Design the lower half of a small controller case that drops into a well in a robot's deck. Datum: z = 0 under the case, centred in the well, x forward.

The well is 53.6 x 56.6 mm at its floor, with 4.1 mm corners. The upper half of the case meets yours at z = 13, with the same outline and a rebate 0.9 mm wide and 1.6 high inside its rim. A port board of 47 x 50 mm has its underside at z = 20 and holes at (±19.5, ±21); the upper half presses on it there, and 2.2 x 9.5 mm tapping screws go up through the board into it. Pupils push plugs down onto this board. A radio board of 30 x 49 mm hangs from it by a connector, with its underside at z = 7.2.

Two posts of the robot's body, 8.2 x 13.4 mm over both, rise through your floor at (19.5, 0). Make it for 2,000 robots a year, one in each.

The well leaves room for an outline of 53 x 56 mm, with 0.3 mm of play a side. ABS, injection moulded, gives the 1.9 mm walls and all the supports in one shot.

Plug forces should go straight down, so four towers, 7.2 mm across, stand under the port board's holes and reach z = 20. Each is hollow from below: a 5 mm well takes the screw and its driver and stops 1.8 mm under the board. The 9.5 mm screw then passes 1.8 mm of plastic and 1.6 mm of board, and has 6.1 mm left for the upper half.

Four thin posts, 2.4 mm across, come up to the radio board at z = 7.2, so that a push on the port board can't drive it off its connector. A window of 9.4 x 14.6 mm clears the body's posts by at least 0.5 mm a side. A lip 1.4 mm high round the rim enters the upper half's rebate and keeps the two in line. The outside is drafted 0.6° down from the seam.

The model, in CadQuery:

```python
"""Controller tray. Lower half of the controller: towers under the port board and posts under the radio board."""

import cadquery as cq

DRAFT = 0.6
POWER_SEAT = (8.2, 13.4)
CASE_LONG = 53
CASE_WIDE = 56
CASE_SEAM = 13
CASE_WALL = 1.8
CASE_SCREWS_AT = [(x, y) for x in (-19.5, 19.5) for y in (-21, 21)]
PORT_BOARD_Z = 20
RADIO_BOARD_Z = 7.2
RADIO_BOARD = (30, 49)
POWER_AT = (19.5, 0)
CASE_CORNER, POWER_WINDOW = 4, [side + 1.2 for side in POWER_SEAT]


def case_form(inset, high, draft=DRAFT):
    """The controller's outline at its seam, drawn in by inset and drafted up or down from there."""
    outline = (
        cq.Sketch()
        .rect(CASE_LONG - 2 * inset, CASE_WIDE - 2 * inset)
        .vertices()
        .fillet(CASE_CORNER - inset)
    )
    return (
        cq.Workplane("XY", origin=(0, 0, CASE_SEAM))
        .placeSketch(outline)
        .extrude(high, taper=draft)
    )


CASE_HEAD_Z = PORT_BOARD_Z - CASE_WALL


def case_wells():
    return (
        cq.Workplane("XY")
        .pushPoints(CASE_SCREWS_AT)
        .circle(2.5)
        .extrude(CASE_HEAD_Z, taper=DRAFT)
    )


towers = (
    cq.Workplane("XY", origin=(0, 0, CASE_WALL))
    .pushPoints(CASE_SCREWS_AT)
    .circle(3.6)
    .extrude(PORT_BOARD_Z - CASE_WALL, taper=DRAFT)
)

posts = (
    cq.Workplane("XY", origin=(0, 0, CASE_WALL))
    .rarray(RADIO_BOARD[0] - 8, RADIO_BOARD[1] - 4, 2, 2)
    .circle(1.2)
    .extrude(RADIO_BOARD_Z - CASE_WALL, taper=1)
)

screw_holes = (
    cq.Workplane("XY", origin=(0, 0, PORT_BOARD_Z))
    .pushPoints(CASE_SCREWS_AT)
    .circle(1.2)
    .extrude(-CASE_WALL)
)

power_window = (
    cq.Workplane("XY", origin=(*POWER_AT, 0))
    .box(*POWER_WINDOW, CASE_WALL, centered=(True, True, False))
    .edges("|Z")
    .fillet(1)
)

tray = (
    case_form(0, -CASE_SEAM)
    .faces("<Z")
    .edges()
    .chamfer(0.8)
    .union(case_form(CASE_WALL / 2 + 0.1, 1.4))
    .cut(case_form(CASE_WALL + 0.1, CASE_WALL - CASE_SEAM))
    .cut(case_form(CASE_WALL + 0.1, 2, draft=0))
    .union(towers)
    .union(posts)
    .cut(case_wells())
    .cut(screw_holes)
    .cut(power_window)
)

result = tray
```
